Resist leaves a PTFE valve block here for a 3/8 inch PFA tube, held by a ferrule and a 5/8-20 nut that covers the last 8 mm of the nose. The block's port has a 5/8-20 thread to 7.3 mm from its face and a Ø13.9 bore on to 11 mm, for an 11.5 x 1.5 O-ring; a Ø7 valve spring inside needs a seat 6.5 mm in from that face. Because the tube bends straight after its nut, the nose may stand no more than 15 mm out of the block, and the soft PTFE thread must not feel the nut's tightening torque. Expect 4 bar, 8.6 at worst, NMP and PGMEA, and 300 pieces a year.

There is little length for something to hold while the nut is turned. A hexagon for an ordinary spanner would take more of it, so I use a collar Ø20 and only 3.5 mm thick, with four slots 4 wide and 1.8 deep for a hook spanner. In 316L such shallow slots bear the spanner, and the steel suits resist and solvents. It is turned, then the slots are milled.

The collar seats on the block's face. The nose ends 13.5 mm out, so the nut's mouth starts 2 mm above the collar, which leaves one and a half turns to take up.

Inside the block, an 11.5 mm step carries the O-ring at 20% squeeze. A recess Ø7.5 and 4.5 deep seats the spring, and a 5.5 mm bore leads on to the tube's socket.

The model, in FreeCAD:

```python
"""Outlet nipple. Its collar seats on the block. A hook spanner, 3 thick, holds it while the tube's nut is turned, so that the PTFE thread takes no torque.

The nut has more than a turn left to take up."""

import FreeCAD as App
import Part
from FreeCAD import Vector

PFA_THREAD = (15.88, 1.27)  # 5/8-20, 3/8 inch PFA fitting
TUBE_SOCKET = 9.6
MOUTH_D = 12
MOUTH_L = 3.5
PFA_SOCKET = 8
PFA_NECK = 14
PFA_RELIEF = 2
PFA_PILOT = 2
PLUG_L = 11
PLUG_RELIEF = 1.3
PLUG_THREAD_L = 5.8
PLUG_SEAL, PLUG_SEAL_D, PLUG_SEAL_W = (11.5, 1.5), 13.9, 2.1  # the O-ring passes the thread's core untouched
NIPPLE_OUT, NIPPLE_COLLAR_L, NIPPLE_COLLAR_D = 13.5, 3.5, 20
HOOK_SLOTS, HOOK_SLOT_W, HOOK_SLOT_DEPTH = 4, 4, 1.8  # for a 16-20 hook spanner, DIN 1810 A
CHECK_BORE = 5.5
CHECK_SPRING_D = 7
SPRING_RECESS = 4.5
SPRING_SEAT_D = CHECK_SPRING_D + 0.5
AXIS = Vector(0, 0, 1)


def profile(*corners):
    """Half section of a round piece, from its (radius, z) corners."""
    points = [Vector(r, 0, z) for r, z in corners]
    return Part.Face(Part.makePolygon(points + points[:1]))


def tube_socket(depth):
    """A tube's socket down from z = 0, with the ferrule's cone."""
    section = profile((0, 0), (MOUTH_D / 2, 0), (TUBE_SOCKET / 2, -MOUTH_L), (TUBE_SOCKET / 2, -depth), (0, -depth))
    return section.revolve(Vector(0, 0, 0), AXIS, 360)


def pfa_nose(z):
    """Corners of a nose for a plastic tube that ends at z, from its thread to the axis."""
    return [(PFA_THREAD[0] / 2, z - PFA_PILOT - 1), (PFA_NECK / 2, z - PFA_PILOT), (PFA_NECK / 2, z), (0, z)]


def plug_end():
    """Corners of a check valve's plug, from its face at z = 0 over the O-ring's seat up to the shoulder that stops it."""
    r, neck, root, land = PFA_THREAD[0] / 2, PFA_NECK / 2, PLUG_SEAL[0] / 2, PLUG_SEAL_D / 2 - 0.1
    first, last = PLUG_L - PLUG_THREAD_L, PLUG_L - PLUG_RELIEF
    return [(0, 0), (root, 0), (root, PLUG_SEAL_W), (land, PLUG_SEAL_W), (land, first - 0.5), (r, first + 0.6), (r, last), (neck, last), (neck, PLUG_L)]


def pfa_neck(z):
    """Corners of the relief between a shoulder at z and a nose's thread."""
    return [(PFA_NECK / 2, z), (PFA_NECK / 2, z + PFA_RELIEF), (PFA_THREAD[0] / 2, z + PFA_RELIEF)]


r, shoulder, end = NIPPLE_COLLAR_D / 2, PLUG_L + NIPPLE_COLLAR_L, PLUG_L + NIPPLE_OUT
section = profile(*plug_end(), (r - 0.3, PLUG_L), (r, PLUG_L + 0.3), (r, shoulder - 0.3), (r - 0.3, shoulder), *pfa_neck(shoulder), *pfa_nose(end))
part = section.revolve(Vector(0, 0, 0), AXIS, 360)

slot = Part.makeBox(2 * HOOK_SLOT_DEPTH, HOOK_SLOT_W, end, Vector(r - HOOK_SLOT_DEPTH, -HOOK_SLOT_W / 2, 0))
for i in range(HOOK_SLOTS):
    part = part.cut(slot.rotated(Vector(0, 0, 0), AXIS, i * 360 / HOOK_SLOTS))

part = part.cut(Part.makeCylinder(CHECK_BORE / 2, end))
part = part.cut(Part.makeCylinder(SPRING_SEAT_D / 2, SPRING_RECESS))
part = part.cut(tube_socket(PFA_SOCKET).translated(Vector(0, 0, end)))

result = part
Part.show(result)
```
